- Magnetic screen between a motor's winding and the electromagnetic brake behind it, inside a robot joint.
- Lies on the front of a non-magnetic web, which is the datum.
- Around it: a rim of 47.6 mm bore. Inside it: a bearing hub 30.5 mm across.
- Three M2 pan-head screws pass through it into the brake, on a 41 mm circle at 15°, 135° and 240°. Their heads, 1.6 mm high, bear on it.
- The winding begins 2.6 mm in front of the datum.
- Two lead openings in the web, centred 23.7 mm out at 90° and 270°, 6.4 mm radially by 9.5 mm across, must stay open.
- Static, dry, 1,500 off each year.

A screen for magnetic fields has to be soft steel, and a flat ring is enough, so this is DC01 sheet, laser cut and zinc plated. Cutting needs no die, and the outline has no bends.

The 2.6 mm to the winding sets the thickness. Screw heads take 1.6 mm; a 0.5 mm sheet leaves 0.5 mm of air, and a 1 mm sheet would leave none.

The ring covers as much as it can: 47 mm outside, 0.3 mm clear of the rim, and 31 mm inside, 0.25 mm clear of the hub. Three 2.4 mm holes fit the brake's screws, which hold the plate without fasteners of its own. At 90° and 270° the lead openings reach past the ring's edge, so they become open notches with rounded corners.

CAD program (CadQuery, mm):

```python
"""Shield plate. Its rear face, at z = 0.5, lies on the web; the screw heads bear on the front face, at z = 0."""

import math
import cadquery as cq

M2 = 2
CLEAR = {M2: 2.4}
THERMISTOR_ANGLE = 90
PORT_R, PORT_SIZE = 23.7, (6.4, 9.5, 2.2)  # lead ports through the web, wide enough for the plugs
SHIELD_D, SHIELD_BORE, SHIELD_T = 47, 31, 0.5
BRAKE_PCD = 41
BODY_ANGLES = (15, 135, 240)  # uneven: they keep clear of the lead ports, and the brake fits only one way round


def polar(r, angle):
    return r * math.cos(math.radians(angle)), r * math.sin(math.radians(angle))


def on_circle(d, angles):
    return [polar(d / 2, a) for a in angles]


def lead_ports(depth):
    length, width, corner_r = PORT_SIZE
    return (
        cq.Workplane("XY")
        .polarArray(PORT_R, THERMISTOR_ANGLE, 360, 2)
        .rect(length, width)
        .extrude(depth)
        .edges("|Z")
        .fillet(corner_r)
    )


shield = (
    cq.Workplane("XY")
    .circle(SHIELD_D / 2)
    .circle(SHIELD_BORE / 2)
    .pushPoints(on_circle(BRAKE_PCD, BODY_ANGLES))
    .circle(CLEAR[M2] / 2)
    .extrude(SHIELD_T)
    .cut(lead_ports(SHIELD_T))
)

result = shield
```
